The camera head of a robot turns on a vertical spindle inside a round foot. The spindle carries the head, takes the drive and lets the head's leads through.

Heights are from the foot's top face.
- Two 40 × 68 × 15 ball bearings in the foot, at −3 to −18 and −28 to −43, with a loose spacer between their inner rings.
- A V-ring for a 45 mm shaft runs on the foot's top and needs 7 mm of height.
- The head rests at +10 in a round recess, 66 mm wide and 2 mm deep.
- A worm wheel and a magnet ring, both of 20 mm bore, fill −53 to −84. The wheel slips on the shaft at 2.8 N m through a ring in its bore. No tightening may change that torque.
- At the lower end a rubber bush, 14.4 mm wide and 8 long, must turn with the spindle. Its slip ring's bracket lies below −94.
- Head and pods weigh 4.5 kg; a 100 N push can act 64 mm up.
- 60 a year.

Bearing seat, thread and drive shaft must share one axis, so the spindle is a single turned piece of C45, 99 mm long and ground on its 40 mm seat.

A 46 mm neck forms the shoulder for the upper bearing and carries the V-ring. Above it a flange, 66 mm wide and 3 thick, fits the head's recess and takes four countersunk M3 screws from below.

The slip torque decides the lower half. An M40 × 1.5 thread under the bearings takes a locknut that clamps only their inner rings and the spacer between. The shaft then steps down to 20 mm. Wheel and magnet ring sit between this step and a circlip groove with 0.1 mm of float, so no nut can squeeze them.

The bore is 14 mm, which grips the rubber bush, and opens to 28 mm at the top, where the leads spread into the head.

A 100 N push loads the upper bearing with 100 × 99.5/25 = 398 N, little for this size.

The part in CadQuery (millimetres):

```python
"""Pan spindle, drawn at its height in the robot: the foot's top face is z = 1290. Hollow for the head's leads. The locknut on its M40 x 1.5 thread clamps only the bearings; the worm wheel floats by 0.1 under the thread's end face"""

import cadquery as cq

SEAT_FIT = 0.01
PAN_PLATE_Z, PAN_PLATE_T, PAN_RECESS = 1242, 8, 3
PAN_PLATE_TOP = PAN_PLATE_Z + PAN_PLATE_T
FOOT_TOP = 1290
FOOT_LIP = 3
B6008 = (40, 68, 15, 49.2)
PAN_BEARING_ZS = (PAN_PLATE_TOP - PAN_RECESS, FOOT_TOP - FOOT_LIP - B6008[2])
SHAFT_D = 20
SPINDLE_BORE = 14
SPINDLE_END = 1201
SPINDLE_NECK = 46
SPINDLE_PCD = 57
CIRCLIP = (19, 1.2)
V_RING_W = 7  # the fitted width of a V-45A
SPINDLE_FLANGE = (66, FOOT_TOP + V_RING_W, 1300)
CARRIER_T = 5
WORM_FOOT = 15
MAGNET_X = -16
CLEAR = {2: 2.4, 3: 3.4, 4: 4.5, 5: 5.5, 6: 6.6, 8: 9}


def sunk(body, plane, size, pcd, count, start=0):
    """Clearance holes with a countersink for ISO 10642, on a pitch circle."""
    r = 1.12 * size + 0.05
    return (
        body.copyWorkplane(cq.Workplane(plane))
        .polarArray(pcd / 2, start, 360, count)
        .cskHole(CLEAR[size], 2 * r, 90)
    )


def turned(*corners):
    """A revolve about z through corners (diameter, z)."""
    return (
        cq.Workplane("XZ")
        .polyline([(d / 2, z) for d, z in corners])
        .close()
        .revolve(360, (0, 0, 0), (0, 1, 0))
    )


PAN_WHEEL_Z = PAN_PLATE_Z - CARRIER_T - WORM_FOOT
PAN_CLIP_Z, SPINDLE_STEP = PAN_WHEEL_Z + MAGNET_X, PAN_WHEEL_Z + WORM_FOOT
SPINDLE_SEAT, SPINDLE_RELIEF = (PAN_BEARING_ZS[0] + 1.3, FOOT_TOP - FOOT_LIP), (37.7, PAN_BEARING_ZS[0] - 2.2, PAN_BEARING_ZS[0] + 0.3)
SPINDLE_GROOVE = (CIRCLIP[0], PAN_CLIP_Z - CIRCLIP[1] - 0.1, PAN_CLIP_Z)
SPINDLE_MOUTH = 28

flange, neck_top, high = SPINDLE_FLANGE
seat, d, (low, shoulder), (neck, near, far) = B6008[0] + SEAT_FIT, SHAFT_D - 0.02, SPINDLE_SEAT, SPINDLE_RELIEF
screw, step, (groove, under_clip, over_clip) = B6008[0] - 0.02, SPINDLE_STEP, SPINDLE_GROOVE

spindle = turned(
    (SPINDLE_BORE + 2, SPINDLE_END), (d - 1.6, SPINDLE_END), (d, SPINDLE_END + 0.8), (d, under_clip), (groove, under_clip), (groove, over_clip), (d, over_clip), (d, step),
    (screw - 2, step), (screw, step + 1), (screw, near), (neck, near), (neck, far), (screw, far), (seat, low),
    (seat, shoulder), (SPINDLE_NECK, shoulder), (SPINDLE_NECK, neck_top), (flange - 0.04, neck_top), (flange - 0.04, high - 0.5), (flange - 1, high),
    (SPINDLE_MOUTH + 2, high), (SPINDLE_MOUTH, high - 1), (SPINDLE_MOUTH, high - 30), (SPINDLE_BORE, high - 38), (SPINDLE_BORE, SPINDLE_END + 1),
)
flange_underside = cq.Plane(origin=(0, 0, neck_top), xDir=(1, 0, 0), normal=(0, 0, -1))
spindle = sunk(spindle, flange_underside, 3, SPINDLE_PCD, 4, 45)

result = spindle
```
